This is the backbone of a vertical axis: it hangs on a horizontal carriage and guides a screwdriving head. Origin at the middle of its rear bottom edge; x right, y rearward, z up.

- Carriage, on the rear face: M4 threads at x ±32, z 48 and 136; 4 mm dowels at x 12, same heights.
- One rail, 15 wide and 220 long, on the plane y -8, centred at x -20, z 130, M3 every 40.
- Ball screw axis at x 13, y -32. Its bearing block stands on y -8, x -3.5 to 36, z 214.7 to 234.7, with M4 at x 1.5 and 29, z 220, and dowels at x 6 and 31, z 229.
- A belt leaves rearward above z 250, x -9 to 27.
- The slide inside needs x -36.5 to 30; its arms pass in front of y -44.
- End caps close z 0 and 267, each with M3 at x ±38, y -4 and at x ±39.3, y -39. The lower cap holds the screw's foot bearing and a 46 mm brake round the screw; it sits on 4 mm dowels, pressed into the housing at x ±28, y -4.
- The motor's bracket, on the rear face, shares the bearing block's two M4 screws and has a third at x -29, z 220.
- Left wall: a home sensor inside, with M3 screws through the wall at y -35, z 231 and 247; a cable clip outside, with M3 threads at y -20, z 230 and 260.
- The brake's lead leaves rearward at x 31.5, z 200, the sensor's at x -28, z 255.

A crash presses 680 N upward at y -149. Rail and screw must stay parallel. 300 a year.

A U-shaped 6063 extrusion, 86 x 43 mm and 267 long, gives one stiff back wall for everything that must line up. That wall is 8 mm thick: it takes sunk M4 heads with 3 mm beneath them, and the rail's screws. The side walls are 6 mm and leave 74 mm inside; they end at y -43, 1 mm short of the slide's arms.

The axis binds if screw and rail diverge. So the rail seat, a 2 mm shoulder beside it, the bearing block's seat and that block's dowel hole and slot are all milled in one set-up, from pads extruded 0.5 mm proud. The lower cap's dowel holes, which place the screw's foot, lie in the end face: they take a second set-up, aligned on the rail seat and the shoulder.

The crash load is 680 N x 149 mm = 101 N m on the rear face. Over the 88 mm between the screw rows this is 0.58 kN a screw. The carriage's dowels meet a hole below and a slot above. The belt's window is open at the top, and two 10 mm holes pass the leads.

The part in CadQuery (millimetres):

```python
"""Z housing."""

import cadquery as cq

BOTH = (-1, 1)
PITCH = {3: 0.5, 4: 0.7}
CLEARANCE = {3: 3.4, 4: 4.5}
COUNTERBORE = {4: 8}
DOWEL_D = 4
DOWEL_HOLE = 6
PRESS = 0.02
DOWEL_FLOAT = 1  # the second pin of a pair stands in a slot that is so much longer than wide
BEAM_Z = 457
RAIL15 = dict(w=15, pitch=40)  # MGN15C
SENSOR_PITCH = 16
Z_UP = 90
Z_BOTTOM = 365
HOUSING_W, HOUSING_D, HOUSING_H, HOUSING_BACK, HOUSING_WALL = 86, 43, 267, 8, 6
HOUSING_SCREW = (32, 44)
CAP_T, CAP_SCREWS = 7, [(s * x, y) for s in BOTH for x, y in ((38, -4), (39.3, -39))]
Z_RAIL_X = -20
Z_RAIL_Z = 130
Z_RAIL_HOLES = 6
Z_SHOULDER_X = Z_RAIL_X + RAIL15["w"] / 2  # milled in one set-up with the rail seat
SCREW_SHOULDER = 219
Z_MOTOR_Z = 244
SLIDE_Z = 42
SLIDE_PAD_H = 86
Z_FLAG_Z, Z_FLAG_L = SLIDE_PAD_H - 5, 26
Z_SENSOR_Z = SLIDE_Z + Z_UP + Z_FLAG_Z + Z_FLAG_L


def row(count, pitch):
    return [(k - (count - 1) / 2) * pitch for k in range(count)]


def rods(plane, points, d, depth):
    """Cylinders that stand on a workplane."""
    return plane.pushPoints(points).circle(d / 2).extrude(depth)


base = cq.Workplane("XY")
top = cq.Workplane("XY", origin=(0, 0, HOUSING_H))
back = cq.Workplane("XZ")
side = cq.Workplane("YZ", origin=(-HOUSING_W / 2, 0, 0))

housing = (
    cq.Workplane("XY")
    .center(0, -HOUSING_D / 2)
    .rect(HOUSING_W, HOUSING_D)
    .extrude(HOUSING_H)
    .edges("|Z")
    .fillet(1)
)
channel = (
    cq.Workplane("XY")
    .box(HOUSING_W - 2 * HOUSING_WALL, HOUSING_D - HOUSING_BACK, HOUSING_H, centered=(True, False, False))
    .translate((0, -HOUSING_D, 0))
)
shoulder = (
    cq.Workplane("XY")
    .box(2, 2, HOUSING_H, centered=False)
    .translate((Z_SHOULDER_X, -HOUSING_BACK - 2, 0))
)
housing = (
    housing.cut(channel)
    .union(shoulder)
    .cut(rods(base, [(s * HOUSING_W / 2, -33) for s in BOTH], 2, HOUSING_H))
)

# ways for the belt and for the leads of brake and sensor
belt_z0, belt_z1 = Z_MOTOR_Z + 6, HOUSING_H + 10
belt_way = (
    cq.Workplane("XZ")
    .center(9, (belt_z0 + belt_z1) / 2)
    .rect(36, belt_z1 - belt_z0)
    .extrude(HOUSING_BACK)
    .edges("|Y")
    .fillet(5)
)
housing = housing.cut(belt_way).cut(rods(back, [(31.5, 200), (-28, 255)], 10, HOUSING_BACK))

# screws of the housing, with their heads inside
beam_z = BEAM_Z - Z_BOTTOM
housing_screws = [(a * HOUSING_SCREW[0], beam_z + b * HOUSING_SCREW[1]) for a in BOTH for b in BOTH]
housing = (
    housing.cut(rods(back, housing_screws, CLEARANCE[4], HOUSING_BACK))
    .cut(rods(back.workplane(offset=3), housing_screws, COUNTERBORE[4], HOUSING_BACK - 3))
)

# rail, bearing block and bracket
rail_screws = [(Z_RAIL_X, Z_RAIL_Z + u) for u in row(Z_RAIL_HOLES, RAIL15["pitch"])]
housing = (
    housing.cut(rods(back, rail_screws, 3, HOUSING_BACK))
    .cut(rods(back, [(x, SCREW_SHOULDER + 1) for x in (1.5, 29)], CLEARANCE[4], HOUSING_BACK))
    .cut(rods(back, [(-29, SCREW_SHOULDER + 1)], 4, HOUSING_BACK))
)

# sensor and saddle clip
housing = (
    housing.cut(rods(side, [(-35, Z_SENSOR_Z + s * SENSOR_PITCH / 2) for s in BOTH], CLEARANCE[3], HOUSING_WALL))
    .cut(rods(side, [(-20, 245 + s * 15) for s in BOTH], 3, HOUSING_WALL))
)

# threads and tap drills for the caps
thread = 10 - (CAP_T - 3.5) + 2 * PITCH[3]
tap = thread + 2.5 * PITCH[3]
for face, way in ((base, 1), (top, -1)):
    housing = (
        housing.cut(rods(face, CAP_SCREWS, 3 - PITCH[3], way * tap))
        .cut(rods(face, CAP_SCREWS, 3, way * thread))
    )

# for each pair of dowels a reamed hole, and a slot that points at this hole
dowel_holes = [(12, beam_z - HOUSING_SCREW[1]), (31, SCREW_SHOULDER + 10)]
housing_slot = (
    cq.Workplane("XZ")
    .center(12, beam_z + HOUSING_SCREW[1])
    .slot2D(DOWEL_FLOAT + DOWEL_D, DOWEL_D, 90)
    .extrude(HOUSING_BACK)
)
block_slot = (
    cq.Workplane("XZ")
    .center(6, SCREW_SHOULDER + 10)
    .slot2D(DOWEL_FLOAT + DOWEL_D, DOWEL_D)
    .extrude(HOUSING_BACK)
)
housing = (
    housing.cut(rods(back, dowel_holes, DOWEL_D, HOUSING_BACK))
    .cut(housing_slot)
    .cut(block_slot)
    .cut(rods(base, [(s * 28, -HOUSING_BACK / 2) for s in BOTH], DOWEL_D - PRESS, DOWEL_HOLE))
)

result = housing
```
